- The visible front of a medicine drawer; both drawers of the cart use the same piece. The knob sits on it.
- Datum: the middle of its lower edge, on its back.
- The drawer's metal box lies against the back, from 12 to 132 up. It has Ø4.5 holes at (±140, 32) and (±160, 112), for M4 screws from inside.
- The cabinet wall's outside is 9.5 in front of the datum; the front should finish about level with it.
- Both fronts stand in one opening, one above the other. The opening is 397 wide and 329.5 high, with upper corners of R19.5. Fronts are spaced 164 apart, and gaps should be even.
- Knob: M4 thread, on the centre line near the top.
- Someone may pull the knob of a locked drawer with 200 N.
- Disinfectant daily; 100 a year.

I rout it from 10 mm ABS, all from the back, so the face stays as bought. It is 394 × 162.5, which leaves 1.5 round it, and all four corners are R2. Top corners of R18 would follow the opening's R19.5, but only on the upper drawer. On the lower one the opening's sides are straight, and each top corner would leave a hole about 8 wide. So I ask the wall's designer to make the opening's upper corners R3.5 instead of R19.5, which keeps the 1.5 round them. One piece then serves both drawers. The two changes must go together: in corners of R19.5 the upper front would overlap the wall by 5, and its drawer wouldn't shut.

The knob's hole is 144.5 up, above the box's edge, so the screw head behind it is free. A 200 N pull bends the front between the upper screws, 320 apart: 16,000 N mm. The band above the pocket keeps its full 10 mm. With the hole out it has 34 × 10² / 6 = 567 mm³, so 28 MPa, against about 40 for ABS. Thinned to 4 mm like the pocket it would see 176 and break. It will still bow visibly at that pull.

The pocket, 250 × 104 and 6 deep, saves 0.16 kg. Four holes, Ø5 × 7, take melted-in M4 inserts. The upper two carry about 140 N each.

The part in CadQuery (millimetres):

```python
"""Drawer front, lying on its back: y is up, and z points out of the cabinet."""

import cadquery as cq

FRONT_W = 394
FRONT_H = 162.5
FRONT_R = 2  # all four corners; the opening's upper ones must be R3.5 to suit
FRONT_T = 10
KNOB_DOWN = 18
FRONT_SCREWS = [(s * x, z) for x, z in ((140, 32), (160, 112)) for s in (-1, 1)]  # across and up from the datum
FRONT_POCKET, FRONT_SKIN = (250, 104, 10), 4
TUB_H = 120
TUB_UP = 12
FRONT_INSERT = (5, 7)
CLEARANCE = {2: 2.4, 2.5: 2.9, 3: 3.4, 4: 4.5, 5: 5.5, 6: 6.6, 10: 10.5}


def bore(points, d, deep):
    return cq.Workplane("XY").pushPoints(points).circle(d / 2).extrude(deep)


def rounded(size, at, thick):
    """A plate (width, height, corner radius) standing on z = 0."""
    return (
        cq.Workplane("XY", origin=(*at, 0))
        .rect(size[0], size[1])
        .extrude(thick)
        .edges("|Z")
        .fillet(size[2])
    )


result = (
    rounded((FRONT_W, FRONT_H, FRONT_R), (0, FRONT_H / 2), FRONT_T)
    .cut(rounded(FRONT_POCKET, (0, TUB_UP + TUB_H / 2), FRONT_T - FRONT_SKIN))
    .cut(bore(FRONT_SCREWS, *FRONT_INSERT))
    .cut(bore([(0, FRONT_H - KNOB_DOWN)], CLEARANCE[4], FRONT_T))
)
```
